Two transporters can be linked through holes in their end plates. A hand reaches those holes from above, through an opening in the deck. This piece closes the space under that opening.

Datum: deck top face and vehicle centreline.

- Opening from 125 to 400 sideways, in a deck plate 12 thick; the backbone's side stands at 125.
- Lengthwise the space runs 250, between a cross plate and the end plate.
- The link hole is 100 across, centred 255 sideways and 80 down. It must stay fully open.
- Someone may step in: 1.5 kN at the middle.
- Open to rain; water must not stand.
- Welded in from below, before the end plate is put on.
- Yearly need: 80.

All sizes in mm.

One bent sheet makes floor and both side walls. The cross plate and end plate shut the ends, so a trough is enough. Its only corner seam is the weld to the cross plate; the end plate butts against the other end and isn't welded to it.

The floor lies 150 mm below the deck face, 20 mm under the link hole's lower edge. The walls stop under the deck plate. One stands against the backbone; the inner face of the other lines up with the opening's edge at 400 mm, which leaves 269 mm clear between them.

I use 6 mm S235, laser-cut and bent with a 10 mm inside radius. A 1.5 kN step in the middle of the 269 mm floor gives 101 N m. Across 250 mm, less the drain hole, that is about 73 MPa. The 20 mm hole in the middle of the floor lets rain out.

The model, in CadQuery:

```python
"""Wide pocket. z = 0 is the deck's top face; y = 0 is the trough's own middle, 265.5 from the vehicle's centreline."""

import cadquery as cq

DECK_L = 5600
DECK_T = 12
END_T = 30
HALF_L = DECK_L / 2 - END_T
SPINE_Y = 125
END_POCKET_X = 2520
WIDE_POCKET_Y = (SPINE_Y, 400)
LINER_T = 6
LINER_R = 10
END_LINER_H = 150

length = HALF_L - END_POCKET_X
width = WIDE_POCKET_Y[1] - WIDE_POCKET_Y[0] - LINER_T
depth = END_LINER_H


def block(w, bottom, r):
    """A block from the deck's underside down to bottom, with its long lower edges rounded."""
    return (
        cq.Workplane("XY", origin=(0, 0, -bottom))
        .box(length, w, bottom - DECK_T, centered=(True, True, False))
        .edges("|X and <Z")
        .fillet(r)
    )


trough = (
    block(width + 2 * LINER_T, depth + LINER_T, LINER_R + LINER_T)
    .cut(block(width, depth, LINER_R))
    .faces("<Z")
    .workplane(origin=(0, 0, 0))
    .hole(20)
)

result = trough
```
